- The turning ring of a ball lift. It has no axle: gears inside carry it and a pinion outside drives it.
- Inside, from the ring's centre: three 51-tooth gears at radius 88.8 mm and three 32-tooth gears at 104 mm, module 1.6.
- Outside: an 11-tooth pinion, module 1.7, profile shifted out 0.4 module, at 164.9 mm once the ring has settled in its gears. Pressure angle 22.5° throughout.
- Behind it lies a flat pocket ring, held by seven pairs of 3.2 × 4 mm pins at radii 142 and 149.4 mm, evenly spaced. It has 14 mm ball holes at radius 140.5 mm, 13.9° to either side of each pair.
- A 10 mm ball entering a hole must stop at this ring's rear face.
- Runs between fixed plates 5 mm apart, at about 2 rpm, waxed.
- A stalled motor puts 27 N on one outer tooth.
- Sheet wood, no glue; 4,000 a year.

The gear centres settle the teeth: 162 inside, and 183 outside with their profile shifted in by 0.4 module to suit the pinion. The ring is laser-cut from 4 mm birch plywood, which leaves 0.5 mm of play to each plate. It measures 313 mm over the teeth, and these are thinned by 0.17 mm for backlash.

At stall a tooth's root bears 27 N × 3.8 mm / 11 mm³ = 9 MPa. The outer rim is weaker where it spans the widest window, 59 mm, and is to be tested.

Between the two rows of teeth, windows from radius 134.5 to 150 mm lighten the ring and leave rims of about 2.8 mm under the roots. At each ball hole stands a round boss, about 9 mm across, that stops the ball.

The pin holes are 0.08 mm tight. Leaves 0.9 mm thick beside them yield, so 14 pins can go home by hand. Small drop shapes are engraved on the face.

CAD program (FreeCAD, mm):

```python
"""Toothed ring."""

from math import acos, cos, degrees, pi, radians, sin, tan

import FreeCAD as App
import Part
from FreeCAD import Vector

T = 4
TIGHT = 0.08
HAIR, LEAF = 0.25, 0.9  # a hair cut, and the spring leaf between it and its mortise
SCORE = 0.3  # engraved lines
PRESSURE, THINNED = 22.5, 0.17
MODULE = 1.6
RING_Z = 162
RIM_MODULE = 1.7
RIM_Z = 183
SHIFT = 0.4
SECTORS, PIN_RS, PIN_W = 7, (142, 149.4), 3.2
POCKET_R = 140.5
POCKET_ANGLE = 13.9
WINDOW_RS = (134.5, 150)

UP = Vector(0, 0, 1)


def polar(r, angle):
    return Vector(r * cos(radians(angle)), r * sin(radians(angle)), -T / 2)


def block(x0, x1, y0, y1):
    return Part.makeBox(abs(x1 - x0), abs(y1 - y0), T, Vector(min(x0, x1), min(y0, y1), -T / 2))


def band(r0, r1, a0, a1):
    middle = (a0 + a1) / 2
    outline = Part.Wire([
        Part.makeLine(polar(r0, a0), polar(r1, a0)),
        Part.Arc(polar(r1, a0), polar(r1, middle), polar(r1, a1)).toShape(),
        Part.makeLine(polar(r1, a1), polar(r0, a1)),
        Part.Arc(polar(r0, a1), polar(r0, middle), polar(r0, a0)).toShape(),
    ])
    return Part.Face(outline).extrude(UP * T)


def sprung_mortise(x, length, ends=(-1, 1)):
    """A hair cut behind each end leaves a leaf that yields to the tab."""
    half = (length - TIGHT) / 2
    mortise = block(x - half, x + half, -T / 2, T / 2)
    for end in ends:
        back = x + end * (length / 2 + LEAF)
        mortise = mortise.fuse(block(back, back + end * HAIR, -T / 2 - 0.5, T / 2 + 0.5))
        # the beam reaches the hair cut through the leaf's middle
        mortise = mortise.fuse(block(x, back, -HAIR / 2, HAIR / 2))
    return mortise


def teeth(module, count, internal=False, shift=0):
    """The outline of an involute gear with a tooth on the x axis, or of the hole that leaves an internal gear."""
    r = module * count / 2
    base = r * cos(radians(PRESSURE))
    middle = r + shift * module
    root, tip = (r - module, r + 1.25 * module) if internal else (middle - 1.25 * module, middle + module)
    thickness = module * (pi / 2 + 2 * shift * tan(radians(PRESSURE))) + (THINNED if internal else -THINNED)

    def involute(q):
        return tan(acos(base / q)) - acos(base / q)

    def half(q):
        return degrees(thickness / (2 * r) + involute(r) - involute(q))

    edges = []
    for k in range(count):
        angle = 360 * k / count
        up = [polar(q, angle - half(q)) for q in (root, middle, tip)]
        down = [polar(q, angle + half(q)) for q in (tip, middle, root)]
        following = polar(root, 360 * (k + 1) / count - half(root))
        edges += [
            Part.Arc(*up).toShape(),
            Part.makeLine(up[2], down[0]),
            Part.Arc(*down).toShape(),
            Part.makeLine(down[2], following),
        ]
    return Part.Wire(edges)


window = band(*WINDOW_RS, 2, POCKET_ANGLE - 0.6)
corners = [e for e in window.Edges if e.BoundBox.ZLength > T / 2 and e.BoundBox.YMax < 6]
window = window.makeFillet(5, corners)
windows = Part.makeCompound([
    window,
    window.mirror(Vector(0, 0, 0), Vector(0, 1, 0)),
    band(*WINDOW_RS, POCKET_ANGLE + 0.6, 360 / SECTORS - POCKET_ANGLE - 0.6),
])
# the boss that a ball stops against
boss = Part.makeCylinder(9.2 / 2, T, Vector(POCKET_R - 1.2, 0, -T / 2)).fuse(
    block(POCKET_R - 8, POCKET_R - 2, -3.4, 3.4)
)
for angle in (-POCKET_ANGLE, POCKET_ANGLE, 360 / SECTORS - POCKET_ANGLE):
    windows = windows.cut(boss.rotated(Vector(0, 0, 0), UP, angle))

# the drop-shaped slits are engraved
drop = Vector(134, 0, T / 2 - SCORE)
slit = [
    Part.makeCylinder(0.6 + SCORE, SCORE, drop).cut(Part.makeCylinder(0.6, SCORE, drop)),
    Part.makeBox(3.3 - 1.2, SCORE, SCORE, drop + Vector(1.2, -SCORE / 2, 0)),
]

sector = windows.fuse([
    sprung_mortise(PIN_RS[0], PIN_W),
    sprung_mortise(PIN_RS[1], PIN_W, ends=[-1]),
    *slit,
])
sectors = [sector.rotated(Vector(0, 0, 0), UP, 360 * k / SECTORS) for k in range(SECTORS)]

rim = Part.Face(teeth(RIM_MODULE, RIM_Z, shift=-SHIFT)).extrude(UP * T)
hole = Part.Face(teeth(MODULE, RING_Z, internal=True)).extrude(UP * T)
ring = rim.cut(hole)

result = ring.cut(sectors).removeSplitter()
Part.show(result)
```
